- Inner bearing of a toy's driven wheel axle. The axle is steel, 5 mm across, and turns at up to 300 rpm.
- Sits in a moulded ABS shell: a round seat 7.94 mm across at its mouth, narrowing by 0.6° a side, 4.8 deep.
- Next to it turns a gear hub 8.4 mm across, whose end stands 1.4 mm from the seat's face. Keep 0.2 mm of end play; the bush takes the hub's thrust.
- Radial load: 7 N in driving, from wheel and gear together; 32 N when a child leans on the toy at rest.
- Some grease at assembly, none later; fine dust may get in.
- It is pushed in by hand tool. Yearly need: 200,000.

For a slow, lightly loaded shaft a plain bush is enough. In driving, 7 N on about 5 × 5.4 mm is under 0.3 MPa; leaning brings 1.2 MPa. Acetal runs on steel with little or no grease, and at 200,000 a year it is moulded.

The body is 8 mm across, so it sits 0.06 mm tight at the seat's mouth and needs no glue, which holds poorly on acetal anyway. It tapers slightly and has a lead-in, so it starts by hand. At 4.6 mm long it stays clear of the seat's floor.

The bore is 5.14 mm. If the whole 0.06 mm of squeeze reached the bore, 0.08 mm of play would remain.

A flange 1.2 mm thick fills the 1.4 mm gap and leaves the 0.2 of end play. It is 9.6 mm across, so the whole end of the hub bears on it. The mould parts on the flange, away from the running bore.

The part in CadQuery (millimetres):

```python
"""Axle bush."""

import cadquery as cq

AXLE_D = 5
BUSH_D, BUSH_FLANGE_D, BUSH_FLANGE, BUSH_L, BUSH_PLAY = (8, 8.6), 9.6, 1.2, 4.6, 0.14  # inner and outer bush
shaft = AXLE_D
d = BUSH_D[0]

r, bore, rim = d / 2, (shaft + BUSH_PLAY) / 2, BUSH_FLANGE_D / 2
result = (
    cq.Workplane("XZ")
    .polyline([
        (bore + 0.3, -BUSH_FLANGE), (rim, -BUSH_FLANGE), (rim, 0), (r, 0), (r - 0.05, BUSH_L - 0.4), (r - 0.35, BUSH_L),
        (bore + 0.1, BUSH_L), (bore, BUSH_L - 0.1), (bore, 0.3 - BUSH_FLANGE),
    ])
    .close()
    .revolve(360, (0, 0, 0), (0, 1, 0))
)
```
